A wet stone router has two side walls of steel tube with a water trough between them. This part ties the walls together at the rear and carries the lip that closes the trough's end. Heights count from the top of the trough floor, lengths rearward from the floor's rear edge.
- The walls' inner faces are 1,600 mm apart. They stand from -100 to +300 mm and end, with their end plates, at 100 mm.
- The 3 mm floor plate ends at 0 and is seal-welded to the part there, top faces level.
- A splash lip stands across the joint, from -10 to +70 mm, and needs support.
- When the moving head runs into its end stop, it pushes the walls sideways with up to 5,700 N at +314.5 mm.
- Slurry and daily hosing; no water may collect inside.
- 150 a year.

The part has to be a tie, a stiff corner and a ledge for the lip. A closed tube does all three. It is S235, so it welds to the walls and floor, and it is simply sawn to 1,600 mm.

The section is 100 x 100 x 5. Its top is level with the floor, its underside with the walls' undersides, and its rear face with the end plates. Behind the 8 mm corner radius the top is flat to beyond the lip's rear edge. The floor's edge does not touch the rounded corner: the groove between them is 1.8 mm wide at the plate's underside and 8 mm at its top. The seal weld has to fill it, and is ground flush before the lip goes on.

The sideways push gives 5,700 x 0.3645 = 2,080 N·m about the sill's middle. If one end took all of it, the stress would be 2,080,000 / 55,000 = about 38 MPa, so strength does not set the wall. The tube has no holes, and the welds to the walls close its ends, so hosing water stays out. Along the underside the weld has to fill the groove that the walls' 10 mm corner radius leaves, 1.3 mm wide at the tube's inner face and 10 mm at its outer face.

CAD program (build123d, mm):

```python
"""Rear sill.

x runs from wall to wall, y rearward and z up. The origin is the tube's middle,
50 mm behind the floor's rear edge and 50 mm below the floor's top.
"""

from collections import namedtuple
from build123d import *

BED_W = 2000
Tube = namedtuple("Tube", "w h wall r")
WALL_TUBE = WALL_W, WALL_H, WALL_T, _ = Tube(200, 400, 6, 10)
TROUGH_X = BED_W / 2 - WALL_W
SILL_TUBE = Tube(100, 100, 5, 8)


def tube_section(tube):
    with BuildSketch() as section:
        RectangleRounded(tube.w, tube.h, tube.r)
        RectangleRounded(tube.w - 2 * tube.wall, tube.h - 2 * tube.wall, tube.r - tube.wall, mode=Mode.SUBTRACT)
    return section.sketch


tube = SILL_TUBE
length = 2 * TROUGH_X

with BuildPart() as bar:
    extrude(Plane.YZ * tube_section(tube), amount=length / 2, both=True)

result = bar.part
```
